In a tapping head for M1.4 to M7, this part drives the tap by its square, with up to 6 N m either way and 100 N of thrust, and one part must take squares of 2.1, 2.7, 3 to 3.4, 4.3 and 4.9 mm, the largest on a 6 mm shank, and let shanks of up to 6.5 mm enter. It stands on the floor of a 10.5 mm bore in the spindle, where an 8.5 mm bore continues behind; measured forward from that floor, two opposed M4 set screws at 4.2 mm reach in to 3.3 mm from the axis, and at 17.5 mm its front face backs eight collet blades that slide on it radially. Cutting oil and fine chips reach it, and 1,500 are made a year.

So many squares in one jaw call for a stepped opening: each tap goes in as far as the slot that fits it. The slots are 5.05, 4.35, 3.6, 2.85 and 2.25 mm wide, and reach 6, 9, 12, 15 and the full 17.5 mm deep.

They are slots and not square holes, because two flats are enough to drive a tap and the corners can then be round. Corners of 1.3 mm, and 1.1 mm in the last slot, suit small end mills. A 6.8 mm mouth, 2 mm deep, admits the shank.

The flat of a 4.9 mm square on a 6 mm shank is 3.5 mm wide, so its corners press with 6 / 0.0035 = 1.7 kN. Hence 42CrMo4, turned to 10.46 mm, milled and hardened.

Two dimples take the screws, each loaded with 6 / (2 × 0.00523) = 574 N. They face the slots' broad sides, where 0.9 mm of metal remains; at the slots' ends they would break through.

CAD program (build123d, mm):

```python
"""Tap jaw, from its front face; z points back to the floor of the spindle's bore, at z = 17.5."""

import math
from build123d import *

UP = (Align.CENTER, Align.CENTER, Align.MIN)
BREAK = 0.3  # broken edges
RUN = 0.04  # play of running and slip fits
Z_NOSE = -58
Z_SPINDLE = -29.5
SEAT_L = 6.8
JAW_D, JAW_FLOOR, SCREW_Z, SCREW_D, SCREW_TIP_R = 10.5, 0.8, -SEAT_L / 2, 4, 3.3
COLLET_L = 8.5
COLLET_AT = 3.3
JAW_SLOTS = [
    (5.05, 7.2, 6, 1.3),  # DIN 371 M4.5 to M6, DIN 352 M7 (4.9); ANSI 1/4 (4.85)
    (4.35, 6.6, 9, 1.3),  # DIN 376 M7 (4.3); ANSI #10, #12 (3.86, 4.19)
    (3.6, 5.8, 12, 1.3),  # DIN 371 M3.5, M4 (3, 3.4); ISO 529 M4 (3.15); ANSI #8 (3.33)
    (2.85, 5, 15, 1.3),  # DIN 371 M3 (2.7); ANSI #0 to #6 (2.79)
    (2.25, 4.4, 17.5, 1.1),  # DIN 371 M1.4 to M2.5 (2.1)
]
Z_JAW, JAW_MOUTH = Z_NOSE + COLLET_AT + COLLET_L, (6.8, 2)  # the mouth lets the shank follow
JAW_L = Z_SPINDLE + JAW_FLOOR - Z_JAW
JAW_OUT = [(JAW_D - RUN, 0, BREAK), (JAW_D - RUN, JAW_L, BREAK)]
DIMPLE_PLAY, DIMPLE_L, DRILL_POINT = 0.1, JAW_D / 2 - SCREW_TIP_R - 0.3, 118


def section(outside, inside=None):
    """Half section of a turned piece, solid if it has no inside."""
    rows = outside + (inside or [(0, outside[0][1]), (0, outside[-1][1])])[::-1]
    with BuildSketch(Plane.XZ) as half:
        Polygon(*[(d / 2, z) for d, z, *_ in rows], align=None)
        for d, z, size in [row for row in rows if len(row) == 3]:
            chamfer(half.vertices().sort_by_distance((d / 2, z, 0))[0], size)
    return half.sketch


def radial(r, z, angle=0):
    """A place on a turned piece, with its own z pointing outward."""
    return Rot(0, 0, angle) * Pos(r, 0, z) * Rot(0, 90, 0)


def drilled(d, depth):
    """What a drill takes out below z = 0, with its point."""
    with BuildPart() as hole:
        with BuildSketch(Plane.XZ):
            Polygon((0, -depth - d / 2 / math.tan(math.radians(DRILL_POINT / 2))), (d / 2, -depth), (d / 2, 0), (0, 0), align=None)
        revolve()
    return hole.part


dimple = drilled(SCREW_D + DIMPLE_PLAY, DIMPLE_L)
with BuildPart() as jaw:
    revolve(section(JAW_OUT))
    Cylinder(JAW_MOUTH[0] / 2, JAW_MOUTH[1], align=UP, mode=Mode.SUBTRACT)
    for width, length, depth, corner in JAW_SLOTS:
        with BuildSketch():
            RectangleRounded(width, length, corner)
        extrude(amount=depth, mode=Mode.SUBTRACT)
    with Locations([radial(JAW_D / 2, Z_SPINDLE + SCREW_Z - Z_JAW, angle) for angle in (0, 180)]):
        add(dimple, mode=Mode.SUBTRACT)

result = jaw.part
```
